All leads of a ceiling robot enter at one plate, which stands on the edge of its 20 mm thick base. Heights count down from the base's top, and y runs along that edge. The edge has M4 threads 10 mm down at y = 140 and 237. The plastic cover leaves an opening from y = 124.5 to 273.5, 51.5 mm deep, with lower corners of 7.5 mm radius. The plate carries a power and a signal connector (M20 thread, 26 mm flange, nut 24 across flats), a hose union (M14), a push button (M16), a lamp (M8) and an M5 earth stud. A terminal box behind the power connector is centred on y = 168, with screws of 2.9 mm at 13.5 mm to each side, 46 mm down, in bosses 8 mm square that reach the plate. Plugs are pushed and pulled by hand. One per robot, 40 a year.

It is a flat plate with round holes, so it is laser cut from 5052 sheet. At 3 mm it resists the push of a plug, and it can carry an earth stud, which plastic couldn't.

The outline is 146 × 50 mm with 6 mm lower corners, which leaves a 1.5 mm gap to the cover. All five ports sit 34 mm down. There the connector nuts, 27.7 mm over their corners, just pass under the 20 mm base and stay inside the plate's lower edge. The terminal box's bosses come within 12.4 mm of the power connector's centre, and its nut's corners reach 13.9 mm. That nut must therefore end up with a flat level at the bottom, which clears the bosses by 0.2 mm; otherwise the box doesn't seat.

The terminal box fixes the power connector at y = 168. The hose union goes beside it at 140 and the signal connector at 202, so that 8 mm remains between the two flanges. Button and lamp follow at 232 and 253, and the earth stud at 265.

The port holes are 0.2 mm over the threads. White powder coating is masked where earth contact is needed, and in all port holes, where a coat of up to 0.1 mm on each side would take up the whole 0.2 mm.

The part in OpenSCAD (millimetres):

```openscad
// Connector panel.

$fn = 96;

CLEAR_4 = 4.5;
CLEAR_5 = 5.5;
RIM_Z = -10;  // the plate's screws, in the base's edge
COVER_T = 3;
PANEL_Y = [126, 272];
PANEL_H = 50;
PANEL_R = 6;
PANEL_SCREWS = [140, 237];
PORTS_Z = -34;
AIR_Y = 140;
POWER_Y = 168;
SIGNAL_Y = 202;
BUTTON_Y = 232;
LAMP_Y = 253;
BOX_W = 35;
BOX_BOSS = 8;
PANEL_EARTH = [265, -27];

BOX_SCREWS = [for (s = [1, -1]) [s * (BOX_W - BOX_BOSS) / 2, BOX_BOSS / 2]];

// [position, diameter]
PANEL_HOLES = [
    [[AIR_Y, PORTS_Z], 14.2],
    [[POWER_Y, PORTS_Z], 20.2],
    [[SIGNAL_Y, PORTS_Z], 20.2],
    [[BUTTON_Y, PORTS_Z], 16.2],
    [[LAMP_Y, PORTS_Z], 8.2],
    [PANEL_EARTH, CLEAR_5],
    for (y = PANEL_SCREWS) [[y, RIM_Z], CLEAR_4],
    for (p = BOX_SCREWS) [[POWER_Y + p[0], p[1] - PANEL_H], 3.2]
];

// Seen from outside: y across, z up.
module panel_outline() {
    hull() {
        translate([PANEL_Y[0], -PANEL_H / 2])
            square([PANEL_Y[1] - PANEL_Y[0], PANEL_H / 2]);
        for (y = [PANEL_Y[0] + PANEL_R, PANEL_Y[1] - PANEL_R])
            translate([y, PANEL_R - PANEL_H])
                circle(r = PANEL_R);
    }
}

module panel() {
    linear_extrude(height = COVER_T)
        difference() {
            panel_outline();
            for (hole = PANEL_HOLES)
                translate(hole[0])
                    circle(d = hole[1]);
        }
}

panel();
```
